Closes the outer side of a track frame on a trailer mover, so that stones and fingers stay away from bearings and screws. Two per machine, 2,000 a year.

Datum: the frame plate's inner face and the midpoint between the axles, in mm.

- The plate is 4 thick, with round ends. It reaches 49 above and below the axle line and 251 each way; its rear end also slides within that length.
- Fixing: M4 threads in the plate at ±103 along, ±41 up. The screw heads are 7.6 in diameter.
- Bearing housings at ±202 stand out 14 over a 44 diameter and 8 over a 68 diameter; screw heads on them reach 10.2. The rear one moves 2.5 each way.
- Track guides at ±135 flare outward from 54 above the axle line. Their M4 screws, 34 and 43 up, end flush with the plate's outer face and need room above them; the rear ones move with the plate's end.
- The ground is 68 below the axle line.
- Sun, rain and knocks; no working load.

Sun and knocks point to ASA, which keeps its strength outdoors unpainted. The cover needs a domed shell, a rim and sunken screw seats in one piece. Injection moulding gives them all at 2,000 a year, with a 2.5 mm wall and 2° of draft on the rim.

The outline is a long round-ended shape, 510 × 104 mm. At 20 °C its rim surrounds the plate with 0.3 mm to spare above and below and 1.3 mm at the ends, also when the rear end is slid fully out. The ends need more because of frost: ASA shrinks by about 0.08 mm per metre and kelvin more than the steel plate, which at -10 °C brings each end 0.6 mm inward, but the long edges only 0.1 mm. With 0.3 mm at the ends too, the rim would be 0.3 mm too tight there. So its round ends are centred at ±203, 1 mm beyond the axles, and 0.7 mm is left in frost. The upper edge stays 2 mm below the track guides, and the lower edge 16 mm above the ground.

The dome is 20 mm high. Inside, 16.8 mm is free at the crown, and both steps of the housings clear by more than 1 mm, also with the rear one slid fully out.

Four 9.5 mm pockets bring the screw seats down onto the plate. Their 5.1 mm holes allow for moulding shrinkage.

CAD program (FreeCAD, mm):

```python
"""Side cover."""

import math
import FreeCAD as App
import Part
from FreeCAD import Vector

wheelbase = 404
axle_y = wheelbase / 2
outer_plate_t = 4
tab_y = 135
cover_r, cover_wall, cover_rim_h, cover_dome_r, cover_h = 52, 2.5, 7, 42, 20
cover_crown_r, cover_field_r, cover_field_depth, cover_bulge = 19, 16.5, 0.7, (32, 15.8)
cover_end = axle_y + 1  # the centre of its round ends: in frost it shrinks more than the steel plate inside
cover_screws = [(sx * 103, sy * 41) for sx in (-1, 1) for sy in (-1, 1)]
cover_pocket_d, cover_pad = 9.5, (30, 12, 8.5)
CLEARANCE = {3: 3.4, 4: 4.5, 5: 5.5, 6: 6.6, 8: 9, 10: 11}
SIDES = (-1, 1)


def tan(angle):
    return math.tan(math.radians(angle))


def rounded_rectangle(width, height, radius, at, z):
    arcs = []
    for i, (sx, sy) in enumerate(((1, 1), (-1, 1), (-1, -1), (1, -1))):
        centre = Vector(at[0] + sx * (width / 2 - radius), at[1] + sy * (height / 2 - radius), z)
        arcs.append(Part.makeCircle(radius, centre, Vector(0, 0, 1), 90 * i, 90 * i + 90))
    edges = []
    for i, arc in enumerate(arcs):
        following = arcs[(i + 1) % 4]
        edges += [arc, Part.makeLine(arc.Vertexes[-1].Point, following.Vertexes[0].Point)]
    return Part.Wire(edges)


def drafted(width, height, radius, at, z0, z1, draft):
    """A block with round corners whose sides lean in by draft as it rises (out, if negative)."""
    wires = []
    for z in (z0, z1):
        lean = (z - z0) * tan(draft)
        wires.append(rounded_rectangle(width - 2 * lean, height - 2 * lean, max(radius - lean, 0.5), at, z))
    return Part.makeLoft(wires, True, True)


def flared(radius, at, z0, z1, draft=2):
    return Part.makeCone(radius, radius + (z1 - z0) * tan(draft), z1 - z0, Vector(*at, z0))


def cover_body(inset):
    """The cover's outside, or with its wall as inset the room inside."""
    edge, rim, crown = cover_r - inset, cover_rim_h - inset, cover_h - inset
    foot = Vector(0, cover_dome_r - inset * 0.4, rim + 0.4)
    bulge = Vector(0, cover_bulge[0] - inset * 0.55, cover_bulge[1] - inset * 0.85)
    crown_edge = Vector(0, cover_crown_r, crown)
    base = Vector(0, edge, 0)

    # the round on the rim's top corner
    radius = 0.8 if inset else 1.5
    corner = Vector(0, edge - rim * tan(2), rim)
    down = (base - corner).normalize()
    inward = (foot - corner).normalize()
    half_angle = down.getAngle(inward) / 2
    bisector = (down + inward).normalize()
    round_start = corner + down * (radius / math.tan(half_angle))
    round_mid = corner + bisector * (radius / math.sin(half_angle) - radius)
    round_end = corner + inward * (radius / math.tan(half_angle))

    field = Vector(0, 0, crown - cover_field_depth)
    lower = Part.makePolygon([field, Vector(0, 0, 0), base, round_start])
    upper = Part.makePolygon([
        crown_edge,
        Vector(0, cover_field_r + 0.7, crown),
        Vector(0, cover_field_r, crown - cover_field_depth),
        field,
    ])
    profile = Part.Face(Part.Wire(
        lower.Edges
        + [
            Part.Arc(round_start, round_mid, round_end).toShape(),
            Part.makeLine(round_end, foot),
            Part.Arc(foot, bulge, crown_edge).toShape(),
        ]
        + upper.Edges
    ))

    end = Vector(-cover_end, 0, 0)
    profile.translate(end)
    straight = profile.extrude(Vector(2 * cover_end, 0, 0))
    half = straight.fuse(profile.revolve(end, Vector(0, 0, 1), 180)).removeSplitter()
    return half.fuse(half.rotated(Vector(0, 0, 0), Vector(0, 0, 1), 180)).removeSplitter()


def cover_skin():
    pad_w, pad_h, pad_top = cover_pad
    skin = cover_body(0)
    skin = skin.fuse([drafted(pad_w, pad_h, 1, (side * tab_y, cover_r - 0.5 - pad_h / 2), cover_rim_h - 2, pad_top, 3) for side in SIDES])
    skin = skin.cut([flared(cover_pocket_d / 2, at, outer_plate_t + cover_wall, cover_h) for at in cover_screws])
    return skin.removeSplitter()


def cover_room():
    pad_w, pad_h, pad_top = cover_pad
    room = cover_body(cover_wall)
    room = room.fuse([drafted(pad_w - 2 * cover_wall, pad_h - 1, 1, (side * tab_y, cover_r - 1 - cover_wall - pad_h / 2), 0, pad_top - cover_wall, 3) for side in SIDES])
    room = room.removeSplitter()
    room = room.cut([flared(cover_pocket_d / 2 + 1.8, at, outer_plate_t, cover_h) for at in cover_screws])
    room = room.fuse([flared(CLEARANCE[4] / 2 + 0.3, at, outer_plate_t, outer_plate_t + cover_wall, -1) for at in cover_screws])
    return room.removeSplitter()


result = cover_skin().cut(cover_room()).removeSplitter()
Part.show(result)
```
